- Takes one bolt of a thruster hung under a plastic boat, and carries its load to a frame inside.
- 1,200 a year, eight to a boat.
- Datum: the hull's outer face. From there a 10.2 mm hole runs up through 3 mm of hull and an ABS frame, whose level top is 31 mm up. The frame is 25 mm thick fore and aft; the next hole is 40 mm away across the boat.
- A thick aluminium plate is drawn up against the hull's outside. Its M5 bolt reaches 10 mm above the datum, or 8.4 mm where it also holds a cable clip.
- Worst pull: 2.5 kN, on an aft bolt, when the thruster strikes ground sideways.
- The hole lies under water. Nothing may leak, even with the bolt removed.
- Fresh water, and repeated removal of the bolt.

A through hole with a loose nut would leak as soon as the bolt came out, so the thread is blind: M5 for 12 mm, drilled to 14 mm, with solid metal above. The nut is glued into hull and frame.

The shank is 10 mm across and 31 mm long, from the frame's top to the hull's outside. The thruster's plate therefore tightens against metal, and the bolt's preload does not squeeze the ABS.

The pull comes out at a flange 16 mm across and 2.5 mm thick on the frame's top. It bears on 119 mm², so 2.5 kN gives 21 MPa on the plastic. In the threaded shank the stress is 2,500 / 58.9 = 42 MPa.

At 1,200 a year I want one chucking: 6061 bar, turned, drilled, tapped and parted off. Anodising protects it in fresh water. The bolt engages over at least 8.4 mm, 1.7 times its diameter, which suits a thread in aluminium.

The model, in CadQuery:

```python
"""Frame nut. The thruster's plate is drawn against its end, metal on metal. Its blind thread keeps the hull tight."""

import cadquery as cq

DUCT_R = 50
MOUNT_Y = 52
MOUNT_T = 10
HULL_PAD_Z = DUCT_R + MOUNT_Y + MOUNT_T
FRAME_Z = 143
NUT_D, NUT_FLANGE_D, NUT_FLANGE_T, NUT_TAP, NUT_DRILL = 10, 16, 2.5, 12, 14
NUT_L = FRAME_Z - HULL_PAD_Z


def turned(profile):
    """A round piece from the corners (radius, z) of its section."""
    return cq.Workplane("XZ").polyline(profile).close().revolve(360, (0, 0), (0, 1))


NUT_OUTSIDE = [(NUT_D / 2 - 0.5, 0), (NUT_D / 2, 0.5), (NUT_D / 2, NUT_L), (NUT_FLANGE_D / 2, NUT_L), (NUT_FLANGE_D / 2, NUT_L + NUT_FLANGE_T)]

nut = (
    turned([(0, 0), *NUT_OUTSIDE, (0, NUT_L + NUT_FLANGE_T)])
    .cut(cq.Workplane("XY").circle(2.5).extrude(NUT_TAP))
    .cut(cq.Workplane("XY").circle(2.1).extrude(NUT_DRILL))
)

result = nut
```
